Each crank of a home exerciser needs a hub that joins its arm to the crankshaft without play under 60 N m of reversing torque and about 650 N from the foot, acting 60 mm outside the shaft's end; we build 40,000 cranks a year. Taking the shaft's end face as zero and outward as positive, the shaft is a 17.5 mm square up to -18 mm and then tapers by 2 degrees a flank to the end, where an M8 screw with a washer 21 mm across and 4 mm thick holds the crank on. The arm is a steel box tube lying from -17.5 to +1.5 mm and drilled to suit, other parts begin at -22.5 and +15 mm, and a standard M24 x 1.5 crank puller must be able to draw the crank off.

Play under a reversing load would hammer the joint, so the hub has a square taper that matches the shaft's 2 degrees. It is 0.02 mm smaller than the shaft at the same place, and the screw draws it tight. The washer's seat lies at +2 mm, past the shaft's end, so the screw pulls on the taper and doesn't bottom.

The hub is S355 bar, 31.75 mm across, because it must weld to the arm and stand the wedging. At the wide end the square's corners still have 3.4 mm of wall. It runs from -21 to +13 mm, which leaves 3.5 mm inside the arm and 11.5 mm outside it for fillet welds.

The outer 11 mm is threaded M24 x 1.5 for the puller, and the washer sits at the bottom of that thread. The bar is faced and drilled 16 mm first. Thread, square and taper are cut after welding, since the heat would distort them.

CAD program (CadQuery, mm):

```python
"""Crank hub. z runs outward from the middle of the crankshaft, so the shaft's end face, the brief's zero, is at z = 82."""

from math import radians, tan
import cadquery as cq

SHAFT_END = 82
SQUARE = 17.5
CRANK_HUB_D, CRANK_HUB_SPAN, WASHER_SEAT = 31.75, (61, 95), SHAFT_END + 2
TAPER, TAPER_START, TAPER_GRIP = 2, 64, 0.02  # the cranks' square tapers: degrees a flank, start, and the interference that a screw draws at 20 N m
TAPER_MOUTH = SQUARE - TAPER_GRIP - 2 * (CRANK_HUB_SPAN[0] - TAPER_START) * tan(radians(TAPER))
EXTRACTOR = 24

taper = (
    cq.Workplane("XY", origin=(0, 0, CRANK_HUB_SPAN[0]))
    .rect(TAPER_MOUTH, TAPER_MOUTH)
    .extrude(WASHER_SEAT - CRANK_HUB_SPAN[0], taper=TAPER)
)

result = (
    cq.Workplane("XY", origin=(0, 0, CRANK_HUB_SPAN[0]))
    .circle(CRANK_HUB_D / 2)
    .extrude(CRANK_HUB_SPAN[1] - CRANK_HUB_SPAN[0])
    .faces(">Z")
    .workplane()
    .hole(EXTRACTOR, CRANK_HUB_SPAN[1] - WASHER_SEAT)
    .cut(taper)
)
```
